Three of these carry a free-standing positioning platform on a laboratory bench; we need 120 a year. Each fits under a stone disc and must hold the disc's underside, which is the datum, 12 mm above the bench.

In the stone above each foot is a locating bore, 14.5 mm across and 5.5 deep, with a 9 mm bolt hole on its axis. An M8 bolt comes down through it and ends 8.4 mm below the datum. A rubber pad, 54 mm across and 2 thick, goes between foot and bench. The foot's centre is 32.5 mm from the disc's rim, and nothing should show beyond the rim.

The platform and its load weigh 7 kg. With someone pushing at the top, one foot takes about 50 N.

The bolt reaches only 8.4 mm below the stone, about one diameter of thread. I therefore let a pilot stand 5 mm up into the locating bore and thread right through it, which gives the M8 about 13 mm of engagement. At 14 mm across, the pilot has 0.25 mm a side in the cored bore and centres the foot.

The body is 62 mm across, within the 65 mm that the rim allows. It is 11 mm high. The pad lies 1 mm deep in a recess and stands out 1 mm, which makes up the 12. The recess is 0.3 mm a side larger than the pad, and its rim keeps the pad from creeping sideways.

50 N is nothing for aluminium, so 6061 is chosen for easy turning. A sawn slug is turned in two chuckings, one for each face, and anodised black. The outer edges have 1.5 mm chamfers.

The model, in FreeCAD:

```python
"""Foot. z = 0 is the underside of the body, 1 mm above the bench; the disc's underside, the datum, is at z = 11, and the pilot points up."""

import FreeCAD as App
import Part
from FreeCAD import Vector

FOOT_D = 62
FOOT_H = 11
FOOT_EDGE = 1.5
FOOT_PILOT_D, FOOT_PILOT_H, FOOT_PILOT_EDGE = 14, 5, 0.5
PAD_D = 54
PAD_SINK = 1
PAD_PLAY = 0.3

foot = Part.makeCylinder(FOOT_D / 2, FOOT_H)
foot = foot.makeChamfer(FOOT_EDGE, [e for e in foot.Edges if isinstance(e.Curve, Part.Circle)])
pilot = Part.makeCylinder(FOOT_PILOT_D / 2, FOOT_PILOT_H, Vector(0, 0, FOOT_H))
top = [e for e in pilot.Edges if e.BoundBox.ZMin > FOOT_H + FOOT_PILOT_H - 0.01]
pilot = pilot.makeChamfer(FOOT_PILOT_EDGE, top)
foot = foot.fuse(pilot).removeSplitter()
foot = foot.cut(Part.makeCylinder(PAD_D / 2 + PAD_PLAY, PAD_SINK))
foot = foot.cut(Part.makeCylinder(8 / 2, FOOT_H + FOOT_PILOT_H))  # M8

result = foot
Part.show(result)
```
